A lid under a model's right wing closes the servo bay and carries the servo, so that both come out together. Datum is the lid's centre, on the wing's underside. The opening is 52 mm across the span and 64 mm along the chord; four M3 nuts sit at 40 x 77 mm. The servo lies on its side, turned 5.5° to the lid, with its axis 10 mm above the underside. Its case is 40.4 x 20 mm, with ear holes at 49.5 x 10 mm for 3.5 x 9.5 mm tapping screws, and the ears seat 4 mm outboard of the datum. The 2 mm arm swings 25° and 20° through the lid, 18.5 mm outboard and 11.7 mm forward, and pulls a rod with up to 50 N, 20 mm from the axis. Outdoors, in dry weather; two a year.

Plate and servo mount become one printed piece, because the skewed posts would be awkward to make and glue separately. PETG is tough enough for screws and knocks. It prints on its outer face, so the posts rise without support.

The plate is 60 x 88 mm and 1.6 mm thick, overlapping the opening by 4 mm at the sides and 12 mm at the ends, where the screws pass. Two posts, 20 mm high, stand 41 mm apart and take the servo's ears. Their 2.8 mm holes suit tapping screws, with 9 mm of depth.

Bending pulls at the printed layers, so the posts are thick: if one takes all 50 N at 10 mm height, its 9.5 x 9 mm foot sees 500 / 135 = 3.7 MPa.

The arm's slot is 28 x 4 mm, which leaves 1 mm beside the arm and room for both ends of travel.

CAD program (CadQuery, mm):

```python
"""Right servo hatch."""

import math
import cadquery as cq

FORE = (0, 1, 0)
RIGHT = (1, 0, 0)


def spaced(first, last, bays):
    return [first + (last - first) * k / bays for k in range(bays + 1)]


THIN_PLY = 1.5
ROOT_X = 195
JOINT_X = 1200
ROOT_CHORD = 315
TIP_CHORD = 210
SWEEP = 8
CUT_IN, CUT_OUT = 540, 945  # the elevon's bay
RIB_X = spaced(ROOT_X, CUT_IN - THIN_PLY, 5)[:-1] + spaced(CUT_IN - THIN_PLY, CUT_OUT, 6)[:-1] + spaced(CUT_OUT, JOINT_X - THIN_PLY, 4)
SERVO_RIB = 8
HINGE_AHEAD = 73
HINGE_Z = 10
HINGE_SWEEP = math.degrees(math.atan((ROOT_CHORD - TIP_CHORD - SWEEP) / (JOINT_X - ROOT_X)))
ELEVON_X = (CUT_IN + CUT_OUT) / 2
HORN_X = -8
LINK = 77
HATCH = (60, 88)
HATCH_SCREWS = (40, 77)
HATCH_T = 1.6
HATCH_Y = -125
BAY_W = RIB_X[SERVO_RIB] - RIB_X[SERVO_RIB - 1] - THIN_PLY
BAY_X = RIB_X[SERVO_RIB] - BAY_W / 2
SERVO_L = 40.4
SERVO_W = 20
SERVO_HOLES = (49.5, 10)
SERVO_MID = -10.1
ARM_TOP = 16.6
ARM_T = 2
EAR_HOLES = [(SERVO_MID + i * SERVO_HOLES[0] / 2, j * SERVO_HOLES[1] / 2) for i in (-1, 1) for j in (-1, 1)]


def station(x):
    """Leading edge and chord at x."""
    share = min(max((x - ROOT_X) / (JOINT_X - ROOT_X), 0), 1)
    return -SWEEP * share, ROOT_CHORD + share * (TIP_CHORD - ROOT_CHORD)


def chord_y(x, percent):
    lead, chord = station(x)
    return lead - percent * chord / 100


ELEVON = cq.Location((ELEVON_X, chord_y(ELEVON_X, 100) + HINGE_AHEAD, HINGE_Z), (0, 0, 1), HINGE_SWEEP)
SERVO = ELEVON * cq.Location(cq.Plane((HORN_X - ARM_TOP + ARM_T / 2, LINK, 0), FORE, RIGHT))
BAY = cq.Location((BAY_X, HATCH_Y, 0))

servo = cq.Plane(BAY.inverse * SERVO)
post_w, post_t = 9.5, 9

plate = (
    cq.Workplane("XY")
    .rect(*HATCH)
    .extrude(-HATCH_T)
    .edges("|Z")
    .fillet(4)
    .faces(">Z")
    .workplane()
    .rarray(*HATCH_SCREWS, 2, 2)
    .hole(2 * 1.7)
)

# posts for the servo's ears
posts = (
    cq.Workplane(servo)
    .pushPoints([(SERVO_MID + k * (SERVO_L + post_w + 0.6) / 2, 0) for k in (-1, 1)])
    .rect(post_w, SERVO_W)
    .pushPoints(EAR_HOLES)
    .circle(1.4)
    .extrude(-post_t)
)

# slot for the arm
slot = (
    cq.Workplane(cq.Plane(BAY.inverse * ELEVON * cq.Location((HORN_X, LINK, -HINGE_Z))))
    .slot2D(28, ARM_T + 2, 90)
    .extrude(-HATCH_T)
)

result = plate.union(posts).cut(slot)
```
